Datum: front face, distances going back.
- Rolling forearm of a robot; drive shafts, 28 mm at most, turn inside. 1,000 a year.
- Wrist: 104 mm face, eight M6 on a 91 mm circle from 22.5°, 5 mm dowel on it at 0°, 55 mm bore for a bearing and sleeve. The sleeve stands 8 mm out of the wrist, into the tube, and centres the two.
- Two 70 mm bore bearings, 16 wide, at 285 to 301 and 323 to 339.
- Hardened seal ring, 72 mm bore, at 272 to 285. The fixed housing ends at 274, with a zero mark at 0°.
- Drive wheel: 62 mm bore, 339 to 376, shrunk on, 8 mm key. Behind it an M60 x 2 nut, 13 thick.
- Rear end, at 390: a 42 x 9 mm bearing inside.
- Load: 20 kg, 325 mm ahead of the face; 160 Nm of twist. Droop counts.

Stiffness decides here, not strength. At the front bearing the payload bends a 70/52 mm section with 196 N × 0.618 m = 121 Nm, only 5 MPa. The slim part, 76 mm outside with a 60 mm bore, adds about 0.05 mm of droop at the load. In aluminium it would be 0.12 mm, so I take ductile iron.

The shape swells and narrows inside and out, which would waste most of a solid bar. It is sand cast on one core, then turned at both ends and ground on its journals.

A flare of 130 mm starts just ahead of the seal ring. It gives the ring a shoulder, shields the seal and leads the force gently into the tube. At the front a 10 mm flange takes the wrist's screws from behind. The wheel's seat is 0.06 mm oversize for the shrink fit, and the key only clocks it.

CAD program (CadQuery, mm):

```python
"""Forearm tube. Its axis is z, which runs forward: the front face is at z = 555 and the rear end at z = 165, so a distance back from the face is 555 - z."""

import math
import cadquery as cq

FOREARM_LENGTH = 795
PRESS = 0.03
K5 = 0.008
K7 = 0.01
DOWEL_D = 5
NOTCH_W, NOTCH_DEPTH, NOTCH_LENGTH = 2, 1.5, 10  # zero marks
THREAD = {6: (1, 6.6, 11, 10, 5)}
BEARING = {"6905": (25, 42, 9), "6907": (35, 55, 10), "71914": (70, 100, 16)}
KEY = {8: (7, 4)}  # DIN 6885 width: height, depth in the shaft
ROLL_WHEEL_AT = (179, 198)
TUBE_END, LOCK_NUT, ROLL_SEAT, REAR_BEARING_AT, FRONT_BEARING_AT = 165, (60, 2, 80, 13), 62, 216, 254
SEAL_RING_BORE = 72
TUBE_D, FLARE_D, FLARE_AT, TUBE_BORE, TUBE_FLANGE, WRIST_BACK, WRIST_NECK_D, WRIST_PCD = 76, 130, 283, 60, 10, 240, 104, 91


def rounded(points):
    """A closed polygon of (u, v) or (u, v, radius) as corners (start, middle of the arc or None, end)."""
    out = []
    for k, point in enumerate(points):
        here = cq.Vector(*point[:2])
        if len(point) == 2:
            out.append((here, None, here))
            continue
        back, on = ((cq.Vector(*other[:2]) - here).normalized() for other in (points[k - 1], points[(k + 1) % len(points)]))
        half = back.getAngle(on) / 2
        reach = point[2] / math.tan(half)
        out.append((here + back * reach, here + (back + on).normalized() * (point[2] / math.sin(half) - point[2]), here + on * reach))
    return out


def spun(points):
    """The solid that a profile of (radius, height) sweeps about z. Its first corner is sharp."""
    profile = cq.Workplane("XZ").moveTo(*points[0][:2])
    for start, middle, end in rounded(points)[1:]:
        profile = profile.lineTo(start.x, start.y)
        if middle is not None:
            profile = profile.threePointArc((middle.x, middle.y), (end.x, end.y))
    return profile.close().revolve(360, (0, 0, 0), (0, 1, 0))


TUBE_FRONT = FOREARM_LENGTH - WRIST_BACK
THREAD_END, SEAL_RING_AT = ROLL_WHEEL_AT[0] + 1, FRONT_BEARING_AT + BEARING["71914"][2]
THREAD_R = LOCK_NUT[0] / 2
WHEEL_R = ROLL_SEAT / 2 + PRESS
BEARING_R = (BEARING["71914"][0] + K5) / 2
SEAL_R = (SEAL_RING_BORE + PRESS) / 2
TUBE_REAR = [(THREAD_R - 1, TUBE_END), (THREAD_R, TUBE_END + 1), (THREAD_R, THREAD_END - 4),
             (THREAD_R - 1.5, THREAD_END - 4), (THREAD_R - 1.5, THREAD_END),
             (WHEEL_R - 1, THREAD_END), (WHEEL_R, THREAD_END + 1), (WHEEL_R, REAR_BEARING_AT + 1),
             (BEARING_R - 1, REAR_BEARING_AT + 1), (BEARING_R, REAR_BEARING_AT + 2), (BEARING_R, SEAL_RING_AT + 0.5),
             (SEAL_R, SEAL_RING_AT + 0.5), (SEAL_R, FLARE_AT), (FLARE_D / 2 - 1, FLARE_AT)]
TUBE_FLARE = [(FLARE_D / 2, FLARE_AT + 1), (FLARE_D / 2, FLARE_AT + 9, 3), (TUBE_D / 2 + 3, FLARE_AT + 32, 50), (TUBE_D / 2, FLARE_AT + 110, 300)]
TUBE_NECK = [(TUBE_D / 2, TUBE_FRONT - TUBE_FLANGE, 2), (WRIST_NECK_D / 2, TUBE_FRONT - TUBE_FLANGE), (WRIST_NECK_D / 2, TUBE_FRONT)]

REAR_SEAT_R = (BEARING["6905"][1] - K7) / 2
REAR_SEAT_END = TUBE_END + BEARING["6905"][2]
REAR_BORE = [(REAR_SEAT_R + 0.5, TUBE_END), (REAR_SEAT_R, TUBE_END + 0.5), (REAR_SEAT_R, REAR_SEAT_END),
             (17.5, REAR_SEAT_END), (17, REAR_SEAT_END + 0.5)]
TUBE_HOLLOW = [(17, TUBE_END + 50, 8), (TUBE_BORE / 2 - 4, TUBE_END + 70, 8), (TUBE_BORE / 2 - 4, FLARE_AT - 2, 8), (TUBE_BORE / 2 + 4, FLARE_AT + 14, 12),
               (TUBE_BORE / 2, FLARE_AT + 60, 40), (TUBE_BORE / 2, TUBE_FRONT - 30, 10), (24, TUBE_FRONT - 18, 10)]
SLEEVE_IN_TUBE = 8
FRONT_SEAT_R = (BEARING["6907"][1] - K7) / 2
FRONT_SEAT_AT = TUBE_FRONT - SLEEVE_IN_TUBE
FRONT_BORE = [(24, FRONT_SEAT_AT - 0.5), (24.5, FRONT_SEAT_AT), (FRONT_SEAT_R, FRONT_SEAT_AT),
              (FRONT_SEAT_R, TUBE_FRONT - 0.5), (FRONT_SEAT_R + 0.5, TUBE_FRONT)]

tube = spun([*TUBE_REAR, *TUBE_FLARE, *TUBE_NECK, *reversed([*REAR_BORE, *TUBE_HOLLOW, *FRONT_BORE])])

# it only clocks the wheel, which is shrunk on
KEY_WIDTH, KEY_LOW, KEY_HIGH = 8, ROLL_WHEEL_AT[0] + 5, REAR_BEARING_AT - 4
key_floor = ROLL_SEAT / 2 - KEY[KEY_WIDTH][1]
key_seat = (
    cq.Workplane("YZ", origin=(key_floor, 0, (KEY_LOW + KEY_HIGH) / 2))
    .slot2D(KEY_HIGH - KEY_LOW, KEY_WIDTH, 90)
    .extrude(KEY[KEY_WIDTH][1] + 1)
)

# wrist screws
wrist_screws = (
    cq.Workplane("XY", origin=(0, 0, TUBE_FRONT))
    .polarArray(WRIST_PCD / 2, 22.5, 360, 8)
    .circle(THREAD[6][1] / 2)
    .extrude(-TUBE_FLANGE - 0.5)
)

# dowel: the core hole is drilled deeper than the reamed length
DOWEL_DEPTH = 6.5
core_r, core_depth = (DOWEL_D - 0.2) / 2, DOWEL_DEPTH + 1.5
dowel_hole = (
    cq.Workplane("XZ", origin=(WRIST_PCD / 2, 0, TUBE_FRONT))
    .polyline([(0, -core_depth - core_r * math.tan(math.radians(20))), (core_r, -core_depth), (core_r, -DOWEL_DEPTH),
               (DOWEL_D / 2, -DOWEL_DEPTH), (DOWEL_D / 2, 1), (0, 1)])
    .close()
    .revolve(360, (0, 0, 0), (0, 1, 0))
)

# A zero mark. It runs out over an edge, and lines up with its fellow on the fixed housing when the forearm's roll is at 0.
notch = (
    cq.Workplane("YZ", origin=(FLARE_D / 2 - NOTCH_DEPTH, 0, FLARE_AT + 3))
    .slot2D(NOTCH_LENGTH, NOTCH_W, 90)
    .extrude(NOTCH_DEPTH + 1)
)

result = tube.cut(key_seat).cut(wrist_screws).cut(dowel_hole).cut(notch)
```
